Between the two support legs of a driverless pallet truck, a 0.25 kg obstacle scanner has to look toward the fork tips with its beam 100 mm above the floor; the beam lies 62 above the scanner's base, which is 60 long and 92 wide with two M5 screws 76 apart. The support for it, 200 a year, starts at the bulkhead's rear face, keeps 30 of ground clearance, and may not be joined to the highly stressed legs, whose inner faces are 280 apart. Measured from the bulkhead, the lowered fork carriage has a plate from 178 to 190 with a slot 120 wide, and pallets come up to 258.

Only the bulkhead is left to hold the shelf, so it is a cantilever. I cut it from 8 mm S355 plate by laser and weld it along its root. Lying 30 above the floor, 8 mm of plate plus the scanner's 62 puts the beam at 100.

The root is 264 wide, which leaves 8 to each leg. From 78 out, the plate tapers to a tongue 100 wide, and it reaches that width at 173, before the carriage plate begins. The tongue then passes through the 120 slot with 10 to spare on each side.

It ends at 246, so a pallet can be set down flat with 12 in hand. The end's corners have a radius of 15. Two M5 threads, 213 from the bulkhead, take the scanner directly, without nuts underneath where they would use up ground clearance.

CAD program (CadQuery, mm):

```python
"""Scanner shelf. The bulkhead's rear face lies at x = 12, so each x is 12 more than the distance from the bulkhead; the underside, 30 above the floor, lies on z = 0."""

import cadquery as cq

SIDES = (-1, 1)
REAR_X = 12
PLATE = 8
SHELF_X, SHELF_HALF, SHELF_TONGUE = (90, 185, 258), 132, 50  # it keeps clear of the legs, and ends 12 behind the forks' heel
REAR_SCANNER_X, LOW_SCANNER_HOLES = 225, 38


def both_sides(half):
    """A whole outline from its half at +y."""
    return [*half, *[(x, -y) for x, y in half[::-1]]]


plate = (
    cq.Workplane("XY")
    .polyline(both_sides([(REAR_X, SHELF_HALF), (SHELF_X[0], SHELF_HALF), (SHELF_X[1], SHELF_TONGUE), (SHELF_X[2], SHELF_TONGUE)]))
    .close()
    .extrude(PLATE)
    .edges("|Z and >X")
    .fillet(15)
    .faces(">Z")
    .workplane(origin=(0, 0, 0))
    .pushPoints([(REAR_SCANNER_X, s * LOW_SCANNER_HOLES) for s in SIDES])
    .hole(5)
)

result = plate
```
